On the front of a small metal jaw, this lining grips the rear edge of a plastic microplate with 11 N and must keep the plate from slipping when it hangs upside down; a filled plate weighs 100 g. The jaw's face is 60 mm wide and reaches from 1 to 15 mm above the surface that carries the nest, the plate's flange touches it from 4 to 6.4 mm, and 2 mm are free between the jaw's face and the plate. It meets purified water and 70% ethanol, and 400 are used a year.

What counts here is friction. This edge carries about half the plate's weight, 0.5 N, and is pressed with 11 N, so a coefficient of 0.05 would do; rubber on plastic gives many times that. EPDM withstands both water and ethanol.

The pad is 2 mm thick, which fills the space given, and measures 58 x 12 mm. A margin of 1 mm all round keeps the rubber inside the jaw's edges, where it would otherwise catch and peel. It covers heights from 2 to 14 mm, so the whole flange bears on it.

The shape is a flat rectangle with 1 mm corners, cut by laser from sheet and glued to the jaw. At 400 a year a mould would be wasted on it.

The model, in CadQuery:

```python
"""Jaw pad."""

import cadquery as cq

JAW_W = 60
PAD_T = 2


def make_jaw_pad():
    return (
        cq.Workplane("XZ", origin=(0, PAD_T, 8))
        .rect(JAW_W - 2, 12)
        .extrude(PAD_T)
        .edges("|Y")
        .fillet(1)
    )


result = make_jaw_pad()
```
